A resistivity probe in a wafer dryer's drain box tells when the rinse water is clean. It reads correctly only while its cell is under water. Design the wall that holds a pool round it. Heights are from the box's floor, distances forward from the inside of its rear wall.

- The polypropylene box is 108 mm wide inside, with a 6 mm radius in both floor corners.
- The probe is 12.7 mm thick, 33 mm forward. Its electrodes stand at heights of 4 to 18 mm, and a cross hole above them, up to 22 mm, must be covered too.
- The drain opens in the rear wall, 26.6 mm in bore, its centre at 17 mm.
- At least 5 l/min flows during the rinse. Afterwards the pool must run down to the drain's lower edge by itself.
- The water's push is about 0.3 N.
- 200 a year.

The wall is 24 mm high, so still water covers the electrodes by 6 mm and the cross hole by 2 mm. Flow over the crest only adds to that.

To let the pool down after the rinse, there is a half-round notch of 3 mm radius in the middle of the lower edge. It lies right on the floor, so the wall itself holds nothing back. With 22 mm of water over it, it passes at most 0.6 × 14 mm² × 0.66 m/s = 5.5 cm³/s, or 0.33 l/min. That is far below the 5 l/min coming in, so the pool stays full during the rinse.

I rout the piece from 6 mm polypropylene sheet, as it is welded into a polypropylene box. It is 108 mm long, and its lower corners have the floor's 6 mm radius, so the weld has no gap to bridge. The load of 0.3 N decides nothing.

The part in CadQuery (millimetres):

```python
"""Weir. Keeps the probe's cell under water during the rinse; the weep hole lets the pool down afterwards. Drawn lying flat: y is the height from the box's floor."""

import cadquery as cq

BOX_W = 120
BOX_WALL = 6
WEIR_H = 24
WEEP_D = 6

half = BOX_W / 2 - BOX_WALL

result = (
    cq.Workplane("XY")
    .box(2 * half, WEIR_H, BOX_WALL, centered=(True, False, False))
    .edges("|Z and <Y")
    .fillet(BOX_WALL)
    .faces("<Z")
    .workplane(origin=(0, 0, 0))
    .hole(WEEP_D)
)
```
